- Closes the underside of a palm-sized steering servo and anchors the screws that hold its housing together.
- Datum: middle of the outside of the base, Z up.
- The next shell meets it at Z 9.6: 32.4 × 16.6 mm, corners 1.3 mm, with a rebate 0.7 mm deep inside its wall.
- Four 1.6 mm tapping screws come down at (±14.4, ±6.5) and end at Z 4.0.
- A circuit board, 29.2 × 13.2 mm with notched corners, has its underside at Z 1.9 and needs backing near its long edges. Soldered tips reach down to Z 1.5 and a 5 mm motor bearing at X 7.8 to Z 1.7.
- Soldered joints lie within 5 mm of the centre line.
- Half of a 5 × 2.5 mm lead window opens in the −X end at the seam. It squeezes the neck of a rubber cable collar, 5.4 × 2.9 mm when free and 1.2 mm long between its flanges.
- Dust, up to 50 °C. 100,000 a year.

This is a plain tub, so injection moulding in PA6-GF30 suits it, with 0.5° of draft and nothing that needs a slide. The lead window is open at the seam for the same reason.

The soldered tips set the floor: at 1.0 mm thick it leaves 0.5 mm under them. Six ledges, 0.9 mm wide, rise to Z 1.8 beneath the board's long edges. They start 5.4 mm from the centre line, clear of the joints, and leave 0.1 mm of play so that they never hold the case open.

Corner posts take the screws in tapered pilot holes, 1.28 mm at the mouth. Each screw enters 5.6 mm, its point included. The holes stop 1.2 mm above the outside, so the base stays closed.

A lip 0.6 mm high on each wall enters the neighbour's rebate. It locates the shells and gives dust a stepped path.

CAD program (CadQuery, mm):

```python
"""Bottom case."""

import math
import cadquery as cq

CASE_L, CASE_W, CASE_R = 32.4, 16.6, 1.3  # at the lower seam, where it is widest
WALL, BASE_T = 1.2, 1.0
DRAFT = 0.5
LOWER_SEAM = 9.6
SEAM_BREAK = 0.15
LIP_H = 0.6
LIP_SHORT = 4.0
SCREW_X = 14.4
SCREW_Y = 6.5
SCREW_PILOT = 1.28
POST_D = 3.5
CORNERS = [(sx * SCREW_X, sy * SCREW_Y) for sx in (-1, 1) for sy in (-1, 1)]
DECK_UNDER = 17.7
MOTOR_L = 15.0
RIB_T = 0.9
MOTOR_BACK = DECK_UNDER - MOTOR_L
BOARD_T = 0.8
BOARD_Z = MOTOR_BACK - BOARD_T
LEDGES_X, LEDGE_Y, LEDGE_PLAY = (-10.0, 4.5, 11.0), 5.4, 0.1
NECK_W = 5.4
NECK_T = 2.9
NECK_SQUEEZE = 0.4


def level(z):
    return cq.Workplane("XY", origin=(0, 0, z))


def under(z):
    """A sketch plane that looks down."""
    return cq.Workplane(cq.Plane((0, 0, z), (1, 0, 0), (0, 0, -1)))


def lean(height):
    return height * math.tan(math.radians(DRAFT))


def rounded_rect(length, width, radius):
    return cq.Sketch().rect(length, width).vertices().fillet(radius)


def room(z, inset, depth):
    """The room inside the walls and between the four corner posts; it narrows away from its mouth."""
    post_corners = cq.selectors.BoxSelector(
        (-SCREW_X, -SCREW_Y, -1), (SCREW_X, SCREW_Y, 1)
    )
    outline = (
        cq.Sketch()
        .rect(CASE_L - 2 * inset, CASE_W - 2 * inset)
        .rarray(2 * SCREW_X + 4, 2 * SCREW_Y + 4, 2, 2)
        .rect(POST_D + 4, POST_D + 4, mode="s")
        .reset()
        .vertices(post_corners)
        .fillet(POST_D / 2)
        .reset()
    )
    return (
        under(z)
        .placeSketch(outline)
        .extrude(depth, taper=DRAFT)
        .faces("<Z")
        .edges()
        .fillet(0.4)
    )


def lips(inset):
    """The lips on the four walls, by their outer faces, and all that lies between them."""
    along = level(LOWER_SEAM).rect(CASE_L - 2 * inset, CASE_W - 2 * LIP_SHORT).extrude(LIP_H)
    across = level(LOWER_SEAM).rect(CASE_L - 2 * LIP_SHORT, CASE_W - 2 * inset).extrude(LIP_H)
    return along.union(across)


def collar_notch():
    """The window for the collar's neck, half in the bottom case and half in the middle case."""
    return (
        cq.Workplane("YZ", origin=(-CASE_L / 2 - 1, 0, LOWER_SEAM))
        .placeSketch(rounded_rect(NECK_W - NECK_SQUEEZE, NECK_T - NECK_SQUEEZE, 0.5))
        .extrude(WALL + 1.2)
    )


def screw_pilot(depth, bevel):
    """A drafted pilot hole with a bevelled mouth, down from the origin."""
    radius = SCREW_PILOT / 2
    return (
        cq.Workplane("XZ")
        .polyline(
            [
                (0, 0),
                (radius + bevel, 0),
                (radius - lean(bevel), -bevel),
                (radius - lean(depth), -depth),
                (0, -depth),
            ]
        )
        .close()
        .revolve(360, (0, 0), (0, 1))
    )


case = (
    under(LOWER_SEAM)
    .placeSketch(rounded_rect(CASE_L, CASE_W, CASE_R))
    .extrude(LOWER_SEAM, taper=DRAFT)
    .faces("<Z")
    .edges()
    .fillet(0.5)
    .faces(">Z")
    .edges()
    .chamfer(SEAM_BREAK)
)

# Lips and the room for board and motor
case = (
    case.union(lips(WALL / 2))
    .cut(room(LOWER_SEAM + LIP_H, WALL, LOWER_SEAM + LIP_H - BASE_T))
    .cut(collar_notch())
)

# Six ledges under the board; through it they back the motor and the potentiometer
ledge_out = CASE_W / 2 - WALL / 2
ledge_mid = (ledge_out + LEDGE_Y) / 2
ledges = (
    level(BASE_T)
    .pushPoints([(x, side * ledge_mid) for x in LEDGES_X for side in (-1, 1)])
    .rect(RIB_T, ledge_out - LEDGE_Y)
    .extrude(BOARD_Z - LEDGE_PLAY - BASE_T, taper=DRAFT)
)
case = case.union(ledges)

# Pilot holes for the case screws
pilot = screw_pilot(LOWER_SEAM - WALL, 0.25)
for x, y in CORNERS:
    case = case.cut(pilot.translate((x, y, LOWER_SEAM)))

result = case
```
